- Stiffens a greenhouse robot's sheet-metal body across its width, between two opposite wheels.
- Datum: middle of the body's floor, top side; y across, z up.
- Side walls: inner faces at y ±212, with a side plate behind each. The bend along the floor has an inside radius of 3 mm.
- Two M6 screws come through each wall at z 35 and 63, and reach 11 mm into this part.
- Load from each side: 5.3 kN outward at z 49 and the same inward at z 92.5, a couple of 232 N m.
- Cable glands sit in an end wall close behind, at z 54 and up to 150 mm either side. They and their cables need a free way through.
- Stay below z 130, where the lid's seal hangs.
- Dry inside. Two per robot, 24 a year.

The couple must cross the body, and so must the cables. A flat frame with a large window does both, laser cut from 12 mm 6061-T6.

Twelve millimetres let an M6 thread stand in the edge with 3 mm of metal on each side. The holes are 15 mm deep for screws that reach 11 mm in.

The frame is 424 mm wide, wall to wall, and runs from z 5 to 127. The 5 mm under it clear the floor's bend. The window is 354 by 86 mm, which leaves 35 mm posts, a 20 mm bar below and a 16 mm bar above.

The bars lie 104 mm apart and take the couple as push and pull: 232 / 0.104 = 2.2 kN, or 12 MPa in the thinner one. A post, taken as a beam between them, sees 2,230 N x 34 mm = 76 N m. That is 31 MPa in its 12 by 35 mm section. The window's corners have a 20 mm radius, because posts and bars meet there in bending.

CAD program (FreeCAD, mm):

```python
"""Bulkhead. x runs across the tub, y up from the ground: the top side of the tub's floor, the brief's z 0, is y = 281. Cables and glands pass through the window."""

import FreeCAD as App
import Part
from FreeCAD import Vector


class TUB:
    w = 430
    t = 3


class BULKHEAD:  # carries the wheels' moment from side plate to side plate
    t = 12
    low = 286
    post = 35
    bar = 16


class BLOCK:
    pitch = 28


SIDE_TOP = 408
SIDE_IN = TUB.w / 2
PIVOT_Z = 330


def rounded_plate(half_width, low, high, radius):
    """A plate as thick as the bulkhead, centred on x = 0, with its four corners rounded."""
    plate = Part.makeBox(2 * half_width, high - low, BULKHEAD.t, Vector(-half_width, low, 0))
    corners = [e for e in plate.Edges if e.BoundBox.ZLength > BULKHEAD.t / 2]
    return plate.makeFillet(radius, corners)


def drill(shape, places, d, depth):
    """Blind holes; each place is a point on a face and the way out of that face."""
    return shape.cut([Part.makeCylinder(d / 2, depth, point, way * -1) for point, way in places])


BULKHEAD_SCREWS = tuple(PIVOT_Z + a * BLOCK.pitch / 2 for a in (-1, 1))  # come through the wall into this frame

w, inner = SIDE_IN - TUB.t, SIDE_IN - TUB.t - BULKHEAD.post
low, high = BULKHEAD.low + BULKHEAD.bar + 4, SIDE_TOP - BULKHEAD.bar
frame = rounded_plate(w, BULKHEAD.low, SIDE_TOP, 3)
frame = frame.cut(rounded_plate(inner, low, high, 20))
frame = drill(frame, [(Vector(side * w, z, BULKHEAD.t / 2), Vector(side, 0, 0)) for side in (-1, 1) for z in BULKHEAD_SCREWS], 6, 15)

result = frame
Part.show(result)
```
